The drive chain of a small tracked vehicle runs in a closed steel case, and two of these posts hold each case's cover to its back. The cover must come off for chain service.

- Clear distance between back and cover: 40 mm.
- The back is 3 mm thick, with a 6.6 mm hole; an M6 × 12 screw comes through it from the hull side.
- The cover is 2 mm thick, with an 8.3 mm hole in line, and its outside must stay flat because the track's sprocket turns close by.
- Both plates have round-ended ears, 18 mm wide, centred on the post.
- A stone wedged against the cover can push 500 N sideways on one post at the cover's end.
- Mud and water all round. 400 a year.

It is a plain turned part in S235, which welds readily. An 8 mm spigot, 2 mm long, locates in the cover's hole and is welded there. It ends level with the cover's outside, where the weld is ground flush, and the post then leaves with the cover when the screw is undone. Bare S235 would rust in the mud and water, so cover and posts are painted together after welding, with the threads plugged.

The body is 14 mm in diameter and 40 mm long. A 500 N push at 40 mm makes 20 N m at the screwed end. With the M6 hole taken off, that is 77 MPa. A 10 mm post would reach 234 MPa, the steel's yield. The ears leave 2 mm round the post.

The thread is blind and 12 mm deep. The screw uses 9 mm of it after passing the back, so it can't bottom, and no mud gets in from the far end.

The model, in FreeCAD:

```python
"""Guard post."""

import math
import FreeCAD as App
import Part
from FreeCAD import Vector

PITCH = {3: 0.5, 4: 0.7, 5: 0.8, 6: 1, 8: 1.25, 10: 1.5, 12: 1.75, 16: 2, 20: 2.5}  # ISO coarse threads
GUARD_THREAD = 6
LEAD_IN = 0.5  # default chamfer on turned edges; this post takes 0.3
GUARD_T = 2
GUARD_W = 40
POST_D = 14
POST_SPIGOT_D = 8
POST_TAP_DEPTH = 12


def stepped(steps, start=0, inside=False, edge=LEAD_IN):
    """The (diameter, z) line of a row of (diameter, length) steps, with every proud corner chamfered."""
    way, line, z = -1 if inside else 1, [], start
    for k, (d, length) in enumerate(steps):
        before, after = (steps[j][0] if 0 <= j < len(steps) else d - way * 10 for j in (k - 1, k + 1))
        first, last = (min(edge, way * (d - other) / 2) for other in (before, after))
        line += [(d - way * 2 * first, z), (d, z + first)] if first > 0 else [(d, z)]
        z += length
        line += [(d, z - last), (d - way * 2 * last, z)] if last > 0 else [(d, z)]
    return [point for point, before in zip(line, [None] + line) if before is None or math.dist(point, before) > 1e-6]


def half_section(outside, inside=None):
    """What is revolved about z: between an outer and an inner (diameter, z) line."""
    inside = inside or [(0, outside[0][1]), (0, outside[-1][1])]
    points = [Vector(d / 2, 0, z) for d, z in outside + inside[::-1]]
    return Part.Face(Part.makePolygon(points + points[:1]))


def tapped_end(d, depth, end, way):
    """The inner line of a blind thread in an end face, which looks along way (1 or -1): thread, then the drill's run-out and point."""
    core, drilled = d - PITCH[d], depth + 3 * PITCH[d]
    line = [(0, drilled + 0.3 * core), (core, drilled), (core, depth), (d, depth), (d, 0)]
    return [(dia, end - way * deep) for dia, deep in line][::way]


GUARD_POST = stepped([(POST_D, GUARD_W), (POST_SPIGOT_D, GUARD_T)], edge=0.3)

section = half_section(GUARD_POST, [*tapped_end(GUARD_THREAD, POST_TAP_DEPTH, 0, -1), (0, GUARD_POST[-1][1])])
post = section.revolve(Vector(0, 0, 0), Vector(0, 0, 1), 360)

result = post
Part.show(result)
```
